An outdoor porcelain fuse hangs by its waist from a bracket arm. This is the half of the clamping band that carries the arm.

- Waist: 68 mm diameter, straight for 32 mm, with 105 mm sheds above and below. Being fired, its diameter may stray by 2 mm.
- A second half closes the band from the far side. One die is to make both, 20,000 of each a year.
- Arm: a steel channel 40 mm wide and 24 mm deep. It meets the middle of this half squarely, and its end is cut to suit.
- Load: 53 N of weight and 150 N of pull, together 203 N down along the waist. Friction on the glaze may be as low as 0.1. A blown fuse adds a brief jolt, estimated at 1.3 kN.
- The band may squeeze the porcelain with 1.3 kN at most.

The band must hold 203 N by friction without crushing porcelain. Two M8 bolts at only 1 N m give 1 / (0.2 × 0.008) = 625 N each. Both halves then press with 1,250 N, and hold at least 2 × 1,250 × 0.1 = 250 N. The 1.3 kN jolt can slip it, which must be tested.

The half is stamped from 3 mm mild steel and formed with bends of one thickness. It is symmetrical, so the same stamping serves on the far side. Galvanising comes after the arm is welded on, because welding would burn the zinc away.

The band is 24 mm wide, as deep as the arm, so the weld can use the arm's full depth.

The ears stand 5 mm back from the middle plane, which leaves 10 mm between the halves. A waist 2 mm too small still leaves 8 mm, so the bolts always pull on the porcelain.

CAD program (OpenSCAD, mm):

```openscad
// Saddle. Saddle and strap are the same stamping.

$fn = 96;

WAIST_D = 68;
BAND_W = 24;
BAND_T = 3;
BAND_BEND_R = 3;
BAND_FLAT = 3.5;
EAR_GAP = 10;
EAR_END = 64;
EAR_R = 6;
BOLT_Y = 48;
M8_CLEAR = 9;
SADDLE_R = WAIST_D / 2 + BAND_T;
eps = 0.01;

// The bend between the saddle and an ear: its angle and its centre.
radius = SADDLE_R + BAND_BEND_R;
bend_x = EAR_GAP / 2 + BAND_BEND_R + BAND_T;
turn = acos(bend_x / norm([radius, BAND_FLAT])) - atan2(BAND_FLAT, radius);
bend_y = radius * sin(turn) + BAND_FLAT * cos(turn);

function arc(centre, r, from, to, steps = 48) =
    [for (i = [0:steps])
        let (a = from + (to - from) * i / steps)
        centre + r * [cos(a), sin(a)]];

// One face of the half band, from its middle to the end of an ear.
function face(saddle_r, bend_r) = concat(
    arc([0, 0], saddle_r, 0, turn),
    arc([bend_x, bend_y], bend_r, 180 + turn, 180),
    [[bend_x - bend_r, EAR_END + eps]]
);

module half_band() {
    inner = face(WAIST_D / 2, BAND_BEND_R + BAND_T);
    outer = face(SADDLE_R, BAND_BEND_R);
    polygon(concat(outer, [for (i = [len(inner) - 1:-1:0]) inner[i]]));
}

// The outline of the band, seen along x, with its bolt holes.
module outline() {
    difference() {
        offset(r = EAR_R)
            square([2 * (EAR_END - EAR_R), BAND_W - 2 * EAR_R], center = true);
        for (y = [-BOLT_Y, BOLT_Y])
            translate([y, 0])
                circle(d = M8_CLEAR);
    }
}

module band() {
    intersection() {
        linear_extrude(height = BAND_W + 2 * eps, center = true)
            union() {
                half_band();
                mirror([0, 1]) half_band();
            }
        rotate([90, 0, 90])
            linear_extrude(height = WAIST_D)
                outline();
    }
}

band();
```
